A 45 g loudspeaker lies in a plastic seat behind a robot's front. Something must press it home so that it doesn't buzz.

- The speaker is 44 mm across, with its magnet at the back.
- Two plastic posts, 8 mm thick and 56 mm apart, stand on either side of it. Their tops are the datum, and have pilot holes for 2.9 mm tapping screws.
- The speaker's back lies 2 mm below the datum. A sponge pad of 14 x 14 x 3 mm goes on its centre, and pushes back with an estimated 20 N once squeezed to 2 mm.
- An equipment plate lies 5.8 mm above the datum, and the screw heads are 2.4 mm high. Opposite the lower screw of the robot's right-hand speaker, the rubber edging of an opening stands 1 mm proud of the plate, so it lies 4.8 mm above the datum.
- The technician handles it with bare fingers.
- Ten a year, two in each robot.

A flat bar across both posts does the job. The posts already stand 2 mm above the speaker, so a straight bar squeezes the 3 mm pad to 2 mm without any bend.

It is laser cut from 1.5 mm aluminium, which the magnet doesn't pull. The bar is 14 mm wide, like the pad, and 70 mm long, with round ends centred on two 3.3 mm holes.

The pad's 20 N at mid-span gives 20 x 56 / 4 = 280 N mm on a section of 5.25 mm³. That is 53 MPa, well under the yield of 5052-H32. The bar bows by about 0.3 mm, so the pad stays squeezed.

With the screw heads it stands 3.9 mm above the posts and clears the plate by 1.9 mm, and the rubber edging by 0.9 mm. Tumbling takes the sharp edge off after cutting.

CAD program (FreeCAD, mm):

```python
"""Speaker clamp."""

import FreeCAD as App
import Part
from FreeCAD import Vector

CLEAR = {2: 2.2, 2.2: 2.5, 2.5: 2.9, 2.9: 3.3, 3: 3.4, 3.5: 4, 4: 4.5, 5: 5.5}
SPONGE = (14, 14, 3)
SHEET = 1.5
SPEAKER_POSTS = 56


def pair(pitch, at=0):
    return at - pitch / 2, at + pitch / 2


r = SPONGE[0] / 2
y0, y1 = pair(SPEAKER_POSTS)

outline = Part.Wire([
    Part.LineSegment(Vector(r, y0, 0), Vector(r, y1, 0)).toShape(),
    Part.Arc(Vector(r, y1, 0), Vector(0, y1 + r, 0), Vector(-r, y1, 0)).toShape(),
    Part.LineSegment(Vector(-r, y1, 0), Vector(-r, y0, 0)).toShape(),
    Part.Arc(Vector(-r, y0, 0), Vector(0, y0 - r, 0), Vector(r, y0, 0)).toShape(),
])
clamp = Part.Face(outline).extrude(Vector(0, 0, SHEET))
for y in pair(SPEAKER_POSTS):
    clamp = clamp.cut(Part.makeCylinder(CLEAR[2.9] / 2, SHEET, Vector(0, y, 0)))

result = clamp
Part.show(result)
```
